The rear idler of a rubber track runs in a fork that slides to tension the track, and this part joins the fork's two side arms to its single slide bar. Taking the idler's axis as datum, the arms' inner faces stand 45 mm each side of the middle and are flat from 18 mm below to 46 mm above the axis; the 30 mm square bar ends 112 mm ahead of the axis, centred 45 mm above it, and the idler's rim begins 92 mm ahead. A jammed track pulls the idler forward with 7 kN, mud and water are constant, and 800 are needed a year.

The pull acts 45 mm below the bar, so it twists this part as well as bending it. Each half carries 3.5 kN, and the twist in a section is that force times the height of the section's middle above the idler's axis. Where the plate meets an arm it is 50 mm high and its middle lies 23 mm above the axis: 81 N m of twist, and at 10 mm thickness a shear of 54 MPa, equal to 94 MPa in tension. Beside the bar it is 70 mm high and its middle lies 33 mm above the axis: 116 N m of twist gives 54 MPa of shear, and 3.5 kN × 30 mm = 105 N m of bending gives 90 MPa, together equal to 130 MPa in tension. S235 yields at 235. An 8 mm plate would reach about 200 MPa there, which leaves too little for the stress peaks at the bar's weld.

It is a flat plate, laser-cut and welded to arms and bar, then coated with the fork. It is 90 mm wide to fit between the arms. It rises 70 mm in all, so that the whole end of the bar lands on it, and narrows to 44 mm at the top, where only the bar needs support. Its 10 mm leaves another 10 mm to the idler's rim.

The part in CadQuery (millimetres):

```python
"""Fork bridge. x runs rearward and z up; the idler's axis lies at x = 484, z = 130, and y = 0 is the middle of the track."""

import cadquery as cq

HEAVY = 10
IDLER_HALF = 38
CAP_T = 7
FORK_IN = IDLER_HALF + CAP_T
BRIDGE_X = 372

bridge = (
    cq.Workplane("YZ", origin=(BRIDGE_X, 0, 0))
    .polyline([(-FORK_IN, 128), (FORK_IN, 128), (FORK_IN, 178), (22, 198), (-22, 198), (-FORK_IN, 178)])
    .close()
    .extrude(HEAVY)
)
bridge = bridge.edges("|X").edges(">>Z[1]").fillet(4)
bridge = bridge.edges("|X").edges(">Z").fillet(6)

result = bridge
```
